Four of these hang a battery tray under the hub of a camera multicopter. The tray's upper face lies 45 mm below the underside of the hub plate, and the posts stand at the corners of a 70 x 106 mm rectangle. Both plates are 2 mm thick with 3.2 mm holes, and M3 x 6 cap screws come in from the far side of each.

In a hard landing battery and payload press on the tray with 66 N, shared by the four. The battery slides in between the posts and must not catch on them. The workshop takes the tray off now and then, and needs to hold a post still with a small spanner at either end. Outdoor use. Every gram counts; 2,000 a year.

A spanner at either end suggests hexagon bar. I take 5.5 mm across flats in 6061, which fits an M3 spanner, and anodise it black against weather.

The length is the 45 mm gap itself. The hexagon is kept for only 4 mm at each end, and the rest is turned down to 4.8 mm to save weight. The shoulders slope, so a battery pushed past them doesn't catch. Each chucking taps one end and turns half of the shank.

The M3 threads are 6 mm deep, while the screws reach in 4 mm, so a screw never bottoms. Beside the thread the shank still has 11 mm² of metal. A post's share of 16.5 N is 1.5 MPa there, so handling sets the size, not load.

The part in CadQuery (millimetres):

```python
"""Tray post."""

import math
import cadquery as cq


def cos(degrees):
    return math.cos(math.radians(degrees))


PITCH = {2.5: 0.45, 3: 0.5, 4: 0.7}
POST_L = 45
POST_D = 4.8
POST_AF, POST_HEX_L = 5.5, 4
POST_THREAD_L = 6


def tapped_hole(d, depth):
    """A blind thread that hangs from z = 0, with the tap drill's hole two pitches deeper."""
    thread = cq.Workplane("XY").circle(d / 2).extrude(-depth)
    drill = cq.Workplane("XY").circle((d - PITCH[d]) / 2).extrude(-(depth + 2 * PITCH[d]))
    return thread.union(drill)


def post_outline():
    """Radius and height of the lower half of the turned post; the hexagon's corners are chamfered."""
    corner = POST_AF / 2 / cos(30)
    return [(POST_AF / 2 - 0.1, 0), (corner + 0.1, 0.6), (corner + 0.1, POST_HEX_L), (POST_D / 2, POST_HEX_L + 1.6)]


lower = post_outline()
upper = [(r, POST_L - z) for r, z in lower[::-1]]
turned = (
    cq.Workplane("XZ")
    .polyline([(0, 0), *lower, *upper, (0, POST_L)])
    .close()
    .revolve(360, (0, 0, 0), (0, 1, 0))
)
hole = tapped_hole(3, POST_THREAD_L)
post = (
    cq.Workplane("XY")
    .polygon(6, POST_AF / cos(30))
    .extrude(POST_L)
    .intersect(turned)
    .cut(hole.translate((0, 0, POST_L)))
    .cut(hole.rotate((0, 0, 0), (1, 0, 0), 180))
)

result = post
```
